Each track frame of a 3.5 tonne crawler is screwed to the hull at three places, over spacers that belong to the frame. There are six in a machine, 900 a year.

Datum: the dowel's axis in the hull side; heights in mm.
- Gap between the hull's outer face and the frame's wall: 35.
- Hull side, 6 thick: a 20 mm dowel stands 22 out at full diameter at the front and rear places, but not at the middle one. At all three, 17.5 mm holes for M16 screws lie at +75 and −80. The M16 × 35 screws come from inside the hull, over 3 mm washers.
- The frame's wall is 6 mm weldable steel. Nothing can be reached behind it.
- Worst load on one place: 17.2 kN upwards and a moment of 1.9 kN m, which pulls the lower end off the hull.
- The track belt runs above +158 and below −110.
- The welded frame may stray by a few tenths between places.

Nothing can be reached behind the frame's wall, so the spacer must hold the threads. That calls for solid bar: 35 mm square S355 fills the gap and only needs sawing to length. The holes are drilled and tapped after welding, in a jig that matches the hull's.

The M16 screws have 35 − 3 − 6 = 26 mm of thread, 1.6 diameters. At 200 mm long the pad stays 10 mm clear of the belt below. The lower screw is 180 mm from the top end, on which the pad tips, so 1.9 kN m pulls it with 10.6 kN, or 67 MPa.

The dowel hole is 20.5 mm. The half millimetre lets the frame slip on although the pads stray. The screws' friction holds first, and the dowel takes the shear after a slight slip: 17,200 / (20 × 22) = 39 MPa on the pad. The middle pad has the hole too, so all are alike.

The model, in CadQuery:

```python
"""Frame pad."""

import cadquery as cq

WIDTH = 795
TRACK_W = 200
GAUGE = (WIDTH - TRACK_W) / 2
HULL_Y = 188
CHANNEL_Y = 74.5
PAD_W = 35
PAD_H = 200
PAD_Z = 150
PAD_SCREWS_Z = (70, 225)
DOWEL_D = 20
DOWEL_PLAY = 0.5
PAD_T = GAUGE - CHANNEL_Y - HULL_Y

pad = (
    cq.Workplane("XY")
    .box(PAD_W, PAD_T, PAD_H)
    .faces("<Y")
    .workplane(origin=(0, 0, 0))
    .pushPoints([(0, z - PAD_Z) for z in PAD_SCREWS_Z])
    .hole(16)
    .faces("<Y")
    .workplane(origin=(0, 0, 0))
    .hole(DOWEL_D + DOWEL_PLAY)
)

result = pad
```
